Each end of a greased ball nut on a wood and aluminium router needs a ring that keeps chips out of the track and most of the grease in, without adding drag.

Requirements, measured from the screw's axis and the nut's end face:
- It sits in a recess 22.5 mm across and 5 mm deep, with a 0.5 mm radius in the floor's corner.
- The shaft inside it is 16 mm across, with a left-hand groove of 5 mm lead. The groove is close to half round, 1.6 mm in radius about a point 8.3 mm from the axis, and its edges are rounded by 0.3 mm.
- An M2.5 set screw with a flat tip comes in radially, 3 mm from the end face, and locks it.
- It is put in at any angle; the shaft, screwed through, must turn it into step.
- The same piece serves both ends: 40,000 a year.
- The shaft turns at up to 1,000 rpm, at 10 to 40 °C.

No drag means no contact, so this is a gap seal. The 16.5 mm bore clears the shaft's crest by 0.25 mm, and a half-round rib of 1.35 mm radius fills the groove with about the same gap. Dust finer than that can pass.

PA6 suits it: it slides on steel if the shaft touches, and the set screw's tip can bed into it. At 40,000 a year it is injection moulded. The rib spans 340°, less than a full turn, so it never overlaps itself and the mould opens straight, without unscrewing. Its root is rounded by 0.6 mm to follow the groove's edges.

The ring is 22.3 mm across, loose enough in the recess for the shaft to turn it into step, and 4.5 mm long, so it stays 0.5 mm inside the end face. A 0.5 mm chamfer on one outer edge clears the radius in the recess's corner. The rib's backing, which joins it to the ring, ends 10 mm from the axis, inside the chamfer's foot at 10.65 mm. A backing that reached 11 mm would for half the turn fill all but 0.15 mm of the chamfer, and the ring would ride on the radius, about 0.07 mm off the floor.

The model, in CadQuery:

```python
"""Wiper, about the screw's axis. z = 0 is the ring's middle, 2.75 mm inside the nut's end face, and -Z points into the nut."""

import math

import cadquery as cq

LEAD = 5
HAND = -1  # single start, left-hand: it is not interchangeable with the right-hand screw of this size
PITCH_R = 8.3  # ball centres
BREAK = 0.5
SHAFT_D = 16
RECESS_D = 22.5
WIPER_D, WIPER_BORE = RECESS_D - 0.2, SHAFT_D + 0.5  # a gap seal, about 0.25 clear of the shaft
WIPER_L = 4.5
RIB_R, RIB_ROOT, RIB_TURN = 1.35, 0.6, 340  # the rib is under one turn, so that it draws from the mould
RIB_BACK = 10  # the rib's backing ends this far from the axis, short of the chamfer


def helix(radius, degrees=360):
    """The track's helix, rising from +X at z = 0."""
    return cq.Wire.makeHelix(LEAD, LEAD * degrees / 360, radius, lefthand=HAND < 0)


def along_rib(section):
    """A section (radius, z) swept along the wiper's rib, whose middle passes +X at z = 0."""
    return (
        section.sweep(helix(PITCH_R, RIB_TURN), isFrenet=True)
        .translate((0, 0, -LEAD * RIB_TURN / 720))
        .rotate((0, 0, 0), (0, 0, 1), -HAND * RIB_TURN / 2)
    )


# half round, its root rounded over the groove's edges
root_z = math.sqrt((RIB_R + RIB_ROOT) ** 2 - RIB_ROOT**2)  # centres of the root's arcs
share = RIB_R / (RIB_R + RIB_ROOT)
touch_r, touch_z = PITCH_R - RIB_ROOT * share, root_z * share  # where they meet the half round
section = (
    cq.Workplane("XZ")
    .moveTo(PITCH_R, -WIPER_L / 2)
    .lineTo(RIB_BACK, -WIPER_L / 2)
    .lineTo(RIB_BACK, WIPER_L / 2)
    .lineTo(PITCH_R, WIPER_L / 2)
    .lineTo(PITCH_R, root_z)
    .tangentArcPoint((touch_r, touch_z), relative=False)
    .threePointArc((PITCH_R - RIB_R, 0), (touch_r, -touch_z))
    .tangentArcPoint((PITCH_R, -root_z), relative=False)
    .close()
)
rib = along_rib(section)

ring = cq.Workplane("XY").cylinder(WIPER_L, WIPER_D / 2)
wiper = (
    ring.faces("<Z")
    .edges()
    .chamfer(BREAK)  # clears the recess's root
    .faces(">Z")
    .workplane()
    .hole(WIPER_BORE)
    .union(rib.intersect(ring))
)

result = wiper
```
